Each side of a robot forearm has a belt cover, and the joint has to keep foam dust out. Two covers per robot makes 600 seals a year.

Take the bend axis as origin, x toward the elbow. Cover and forearm share one outline: x from −52 to 352, z ±52, with a full 52 mm radius at the front and 15 mm corners at the back. The cover's rim is 3.7 wide, with round pads of 15 at its screws. Ten M4 screws stand at x = 28, 104, 180, 256 and 332, z = ±46.

On one of the forearm's two faces a 90 mm round flange is centred on the origin, and the seal must not ride up on it. Both faces are milled flat. There is a little grease inside, and the cover comes off for belt service.

Grease rules out natural rubber, so I use 1 mm NBR sheet. Laser cutting follows the outline without a tool, and one flat pattern fits both sides of the arm because it can be turned over.

The band is 4.5 wide. That covers the 3.7 rim with a little to spare, and at the front its inner radius of 47.5 stays 2.5 clear of the 90 mm flange. At each screw the band grows into an 11 mm disc with a 4.5 hole, so the gasket hangs on the screws and can't slip inward there while the cover is fitted. Round the front no screw holds it, and a slip of 2.5 brings it against the flange, with only 1.2 of the rim's 3.7 still covered. So before the cover goes on, the band must be stuck to its rim round the front with a thin line of contact adhesive; it then stays on the cover at belt service.

Tightened to about 0.8 mm, the rubber is squeezed by 20%. The longest stretch without a screw runs round the front, about 210 mm, and that is where a dust test should look first.

CAD program (FreeCAD, mm):

```python
"""Cover gasket, flat on z = 0. The origin lies on the bend axis and x runs toward the elbow; the brief's z is y here, and z is the thickness."""

import math
import FreeCAD as App
import Part
from FreeCAD import Vector

FORE_R = 52
FORE_END = 352
FORE_CORNER = 15
COVER_WALL = 3.5
GASKET_T = 1
COVER_SCREWS = [(28 + 76 * k, z) for k in range(5) for z in (-46, 46)]
CLEARANCE = {3: 3.4, 4: 4.5, 5: 5.5, 6: 6.6, 8: 9, 10: 11, 12: 13.5, 16: 18}


def outline(inset=0):
    """The closed outline, round at the bend axis and with rounded corners at the far end, moved in by inset."""
    r, end, corner = FORE_R - inset, FORE_END - inset, FORE_CORNER - inset
    x, y = end - corner, r - corner
    mid = corner * math.sqrt(0.5)
    return Part.Wire([
        Part.LineSegment(Vector(0, -r, 0), Vector(x, -r, 0)).toShape(),
        Part.Arc(Vector(x, -r, 0), Vector(x + mid, -y - mid, 0), Vector(end, -y, 0)).toShape(),
        Part.LineSegment(Vector(end, -y, 0), Vector(end, y, 0)).toShape(),
        Part.Arc(Vector(end, y, 0), Vector(x + mid, y + mid, 0), Vector(x, r, 0)).toShape(),
        Part.LineSegment(Vector(x, r, 0), Vector(0, r, 0)).toShape(),
        Part.Arc(Vector(0, r, 0), Vector(-r, 0, 0), Vector(0, -r, 0)).toShape(),
    ])


def slab(height, inset=0):
    """An outline extruded square from z = 0."""
    return Part.Face(outline(inset)).extrude(Vector(0, 0, height))


def rods(d, height, points):
    return [Part.makeCylinder(d / 2, height, Vector(x, y, 0)) for x, y in points]


gasket = slab(GASKET_T).cut(slab(GASKET_T, COVER_WALL + 1))
gasket = gasket.multiFuse(rods(11, GASKET_T, COVER_SCREWS)).removeSplitter()
gasket = gasket.cut(rods(CLEARANCE[4], GASKET_T, COVER_SCREWS))

result = gasket
Part.show(result)
```
